Each engine of a small generator has two valves, worked by flat tappets from one camshaft. Design the cam; 100,000 are needed a year.

- Each tappet stands square to the shaft, its foot 10 mm from the shaft's axis when the valve is shut. The foot is flat over a diameter of 15.2 mm.
- Tappet lift 4 mm, spread over 124° of camshaft turn.
- The shaft's seats measure 11.03 mm. Both have a 3 mm wide key on the same side, with its top 6.7 mm from the axis.
- The exhaust peak and the inlet peak are 105° apart, with the key's line midway between them.
- A collar between the cams is 16 mm long. The tappets' axes are 22 mm apart, centred on it.
- Tappet force reaches about 150 N on the flanks and 73 N at the nose when turning slowly. Speed is up to 2,600 rpm, in splashed oil.

Both peaks lie 52.5° from the key, on opposite sides. With a symmetrical profile, one cam turned over serves both valves, so there is a single tool for 100,000 pieces.

The profile is made of arcs: a 10 mm base radius, flanks of about 34.5 mm and a 4 mm nose. All are convex, as a flat tappet needs. The middle of the contact line wanders up to 7.1 mm from the tappet's axis, inside the foot's 7.6 mm. A sharper nose would push it slightly further out. But a line as long as the cam is wide, 6 mm, would have its ends √(7.1² + 3²) = 7.7 mm out, 0.1 mm past the flat, and the cam's edges would run over the foot's rim. Both edges of the profile therefore have a 0.5 mm bevel: the line is 5 mm long and ends √(7.1² + 2.5²) = 7.5 mm out.

Width is 6 mm, which centres each cam under its tappet when it is pressed against the collar. At the nose, 73 N on the 5 mm between the bevels gives a contact stress of about 370 MPa.

Apart from the bevels, which the punches form, the shape is constant along the axis, so I press and sinter it in steel and harden it to 52 HRC. The 11 mm bore is ground, 0.03 mm tight on the shaft. The keyway reaches 6.9 mm from the axis and leaves about 3 mm of metal to the base circle.

The model, in OpenSCAD:

```openscad
// Cam. Turned over, it is the exhaust cam.

$fn = 96;

TIMING_KEY = [3, 6];
CAM_BASE = 10;
CAM_LIFT = 4;
CAM_T = 6;
CAM_BEVEL = 0.5;  // keeps the ends of the contact line on the flat of the tappet's foot
CAM_BORE = 11;
INLET = 465;  // the crank's angle after firing at full lift

function polar(r, angle) = r * [cos(angle), sin(angle)];

// Points from one angle up to the other, without the last.
function arc(centre, r, from, to) =
    [for (i = [0 : $fn - 1]) centre + polar(r, from + (to - from) * i / $fn)];

// A bore with the way for a timing key, at that angle.
module keyed(bore, turn) {
    depth = bore / 2 + 1.4;
    linear_extrude(2 * CAM_T, center = true) {
        circle(d = bore);
        rotate(turn)
            translate([0, -TIMING_KEY[0] / 2])
                square([depth, TIMING_KEY[0]]);
    }
}

// Three arcs, for a flat tappet: it lifts over 124 degrees, and its nose points to -x.
module cam_outline(inset = 0) {
    nose = 4;
    half = 62;
    reach = CAM_BASE + CAM_LIFT - nose;
    flank = (pow(CAM_BASE, 2) - pow(nose, 2) + pow(reach, 2) - 2 * CAM_BASE * reach * cos(half))
        / (2 * (CAM_BASE - nose - reach * cos(half)));
    centre = polar(flank - CAM_BASE, -half);
    start = 180 - half;
    end = atan2(-centre.y, -reach - centre.x);
    polygon(concat(
        arc([0, 0], CAM_BASE - inset, -start, start),
        arc(centre, flank - inset, start, end),
        arc([-reach, 0], nose - inset, end, 360 - end),
        arc([centre.x, -centre.y], flank - inset, 360 - end, 360 - start)
    ));
}

module blank() {
    hull() {
        linear_extrude(CAM_T - 2 * CAM_BEVEL, center = true)
            cam_outline();
        linear_extrude(CAM_T, center = true)
            cam_outline(CAM_BEVEL);
    }
}

rotate([90, 0, 0])
    difference() {
        blank();
        keyed(CAM_BORE, INLET / 2);
    }
```
